- Seals a plastic cap on the cast housing of a robot joint against coolant mist and dust (IP54).
- The housing's rim is a round barrel, 116 mm outside and 110 mm inside, cut by a plane tilted 22° from square. Measure across the barrel's axis.
- Ribs inside the cap stand on the rim out to 111.6 mm diameter and hold the cap 1 mm off it.
- The cap overhangs the barrel by at least 1.1 mm all round.
- Four screws press the cap down with 45 N each.
- The cap comes off for service; the seal should stay on the housing.
- 18,000 a year.

The ribs fix the gap at 1 mm, so the seal must be soft enough to close fully under 180 N in all. Soft, self-adhesive closed-cell NBR/PVC foam does that, and it stays on the rim when the cap is lifted. EPDM foam is as soft, but it swells in the mineral oil that most coolants carry. A moulded rubber ring would press harder and need its own groove.

I take 1.5 mm sheet, squeezed by a third. Because the barrel is cut at 22°, the rim is an ellipse, longer one way by 1 / cos 22° = 1.079. The gasket is therefore a flat ellipse, 118 mm by 127.3 mm outside, and a steel-rule die cuts it in one stroke.

Its inner edge is 111.8 mm on the short axis, just clear of the ribs. The outer edge runs 1 mm past the casting and stays under the cap's overhang, so a slightly misplaced gasket still covers the rim.

CAD program (CadQuery, mm):

```python
"""Large cap gasket."""

import math
import cadquery as cq

R, WALL, SLOPE = 58, 3.5, 22  # housing
GASKET = 1.5
REGISTER, CAP_RIB_STOP = 0.5, 0.8

stretch = 1 / math.cos(math.radians(SLOPE))
register_r = R - WALL + REGISTER
inner, outer = register_r + CAP_RIB_STOP + 0.1, R + 1
gasket = (
    cq.Workplane("XY")
    .ellipse(outer * stretch, outer)
    .ellipse(inner * stretch, inner)
    .extrude(GASKET)
)

result = gasket
```
